Four rods that carry microphones meet in this piece, which floats on soft mounts above a base plate. Datum: the centre of the mounts, at mid-thickness; y points to the rear.

- Mounts at x ±25.5, y ±19 mm: bushings from above and below, with 12.7 mm necks 7.5 mm long, 26.5 mm flanges and 27 mm washers.
- Two side rods, 9.5 mm across, lie along x with their inner ends at x ±10 mm. Each has an M2.5 thread across it at x ±16 mm.
- A front rod, 9.5 mm across, lies along −y with its inner end at y = −92 mm.
- An upright shaft, 12.7 mm across, stands at y = −80 mm and carries about 70 g some 240 mm up.

The front rod has about 60 g on it at y = −210 mm. All four must be held firmly but come out for transport. The frame is used indoors; the shop makes one a year.

Every rod lies in line with the others or square to them, so a T milled from HDPE plate needs no angled set-up. At 16 mm thick it takes the two 7.5 mm bushing necks and leaves 3.1 mm above and below the 9.7 mm rod bores.

The head is 83 × 73 mm, which carries the 27 mm washers with over 2 mm to spare. The stem is 29 mm wide and ends at y = −107 mm, so the front rod sits 15 mm deep.

The shaft stands in a 12.9 mm hole 12 mm deep, with a 4 mm floor. Between this hole and the front rod's bore 5.5 mm of plastic remains.

M4 threads through the stem's sides, one from each side, take set screws for the shaft and front rod. The stem's width hides 8 mm screws. The side rods have threads of their own, so countersunk M2.5 screws drop into them from the top face.

The part in CadQuery (millimetres):

```python
"""T block."""

import cadquery as cq

LEAD_IN = 0.5  # chamfer at the mouths of the rod and bushing holes
CLEARANCE_HOLE = {2.5: 2.7, 3: 3.4}
BUSH_NECK_D = 12.7
CSK_D = 5.6
ROD_HOLE = 12.9
TEE_W, TEE_DEEP, TEE_T, STEM_W, STEM_END, TEE_FILLET, TEE_CORNER = 83, 73, 16, 29, 107, 4.5, 1.5
TEE_BOLTS = (51, 38)
SHAFT_Y = 80
ROD_SCREW_R = 16
THIN_ROD_HOLE = 9.7
SHAFT_DEPTH, SIDE_ROD_R, FRONT_ROD_R = 12, 10, 92
FRONT_SET_Y = (FRONT_ROD_R + STEM_END) / 2


def bore(body, plane, origin, points, d, depth, lead_in=0.0):
    """Flat-bottomed holes from points on a face, with a 45 degree lead-in."""
    mouths = body.copyWorkplane(cq.Workplane(plane, origin=origin)).pushPoints(points)
    if lead_in:
        return mouths.cskHole(d, d + 2 * lead_in, 90, depth)
    return mouths.hole(d, depth)


def countersunk(body, points, depth):
    """Down from the top face, for M2.5 screws."""
    d = CLEARANCE_HOLE[2.5]
    return bore(body, "XY", (0, 0, TEE_T / 2), points, d, depth, (CSK_D - d) / 2)


def tee():
    stem = cq.Workplane("XY").box(STEM_W, STEM_END, TEE_T).translate((0, -STEM_END / 2, 0))
    inner_corners = cq.selectors.BoxSelector(
        (-STEM_W, -TEE_DEEP / 2 - 1, -1), (STEM_W, -TEE_DEEP / 2 + 1, 1)
    )
    return (
        cq.Workplane("XY")
        .box(TEE_W, TEE_DEEP, TEE_T)
        .union(stem)
        .edges("|Z and (<X or >X or <Y)")
        .fillet(TEE_CORNER)
        .edges(inner_corners)
        .fillet(TEE_FILLET)
    )


# bushing holes, with a lead-in at each mouth
block = (
    tee()
    .copyWorkplane(cq.Workplane("XY", origin=(0, 0, TEE_T / 2)))
    .rarray(*TEE_BOLTS, 2, 2)
    .hole(BUSH_NECK_D)
    .edges(cq.selectors.RadiusNthSelector(-1))
    .chamfer(LEAD_IN)
)

# shaft hole and its set screw
block = bore(block, "XY", (0, 0, TEE_T / 2), [(0, -SHAFT_Y)], ROD_HOLE, SHAFT_DEPTH, LEAD_IN)
block = bore(block, "YZ", (STEM_W / 2, 0, 0), [(-SHAFT_Y, (TEE_T - SHAFT_DEPTH) / 2)], 4, STEM_W / 2)

# front rod hole and its set screw
block = bore(block, "XZ", (0, -STEM_END, 0), [(0, 0)], THIN_ROD_HOLE, STEM_END - FRONT_ROD_R, LEAD_IN)
block = bore(block, "ZY", (-STEM_W / 2, 0, 0), [(0, -FRONT_SET_Y)], 4, STEM_W / 2)

# side rod holes and their screws
for side, plane in ((-1, "ZY"), (1, "YZ")):
    block = bore(
        block, plane, (side * TEE_W / 2, 0, 0), [(0, 0)], THIN_ROD_HOLE, TEE_W / 2 - SIDE_ROD_R, LEAD_IN
    )
block = countersunk(block, [(-ROD_SCREW_R, 0), (ROD_SCREW_R, 0)], TEE_T / 2)

result = block
```
